A plain cap is wanted to cover the nut in the middle of a mower's wheel. It is the widest point of the machine, and every millimetre it stands out leaves more grass uncut along a wall.

Datum: the wheel's middle plane on its axis, outward positive, in mm. The wheel's face lies at 24.5, with a round well of 50.4 across at its mouth and 50 at its floor, which lies at 14. The floor is 3.5 thick. It has two opposite windows, from 19.8 to 24.2 off the axis and 10 wide. The nut, 17.8 across, ends at 23.4, and the axle's end, 8 across, at 24.5.

The cap must go on by hand, without tools, and stay on when it brushes along a wall. Sun, mud and a hose jet. We need 100,000 a year.

The axle's end sets the height. The cap's inner face lies at 25.2 mm, 0.7 clear of it, and a 1.8 mm wall brings the outside to 27. It stands only 2.5 mm proud of the wheel, with a sloping edge that slides along a wall instead of catching.

At 54 mm across it covers the well's mouth and rests on the wheel's face around it.

Two hooks reach through the windows and catch 0.6 mm under the floor. They are about 14 mm long and 1.5 thick, so snapping them in strains the root by 1.5 × 1.5 × 0.6 / 14² = 0.7 %, which ASA stands easily; it also keeps its colour in the sun. The catches are square, so a knock can't work the cap loose. The cost is that it may break when someone pries it off.

It is injection moulded, with a slide behind each hook.

The part in CadQuery (millimetres):

```python
"""Hub cap."""

import math

import cadquery as cq

TRACK = 391
TYRE_W = 46
HUB_CAP_D = 54
WIDTH = 445
HUB_FACE = 14

base, top, r = TYRE_W / 2 + 1.5, (WIDTH - TRACK) / 2, HUB_CAP_D / 2
hook = r - 2.9
cap = (
    cq.Workplane("XZ")
    .polyline([(0, top), (r - 6, top), (r - 0.3, base + 1.3), (r, base), (r - 7, base), (r - 8, top - 1.8), (0, top - 1.8)])
    .close()
    .revolve(360, (0, 0, 0), (0, 1, 0))
)

catch = HUB_FACE - 3.55
narrow = 4.9 - (top - 4) * math.tan(math.radians(0.6))
sides = (
    cq.Workplane("YZ")
    .polyline([(-4.9, top), (4.9, top), (narrow, 4), (-narrow, 4)])
    .close()
    .extrude(40)
)
arm = (
    cq.Workplane("XZ")
    .polyline([(hook - 1.5, base + 0.5), (hook, base + 0.5), (hook - 0.1, catch), (hook + 0.7, catch), (hook + 0.7, catch - 1),
               (hook - 0.5, catch - 3.6), (hook - 1.35, catch - 3.6)])
    .close()
    .extrude(6, both=True)
    .intersect(sides)
)
for angle in (90, 270):
    cap = cap.union(arm.rotate((0, 0, 0), (0, 0, 1), angle))

result = cap
```
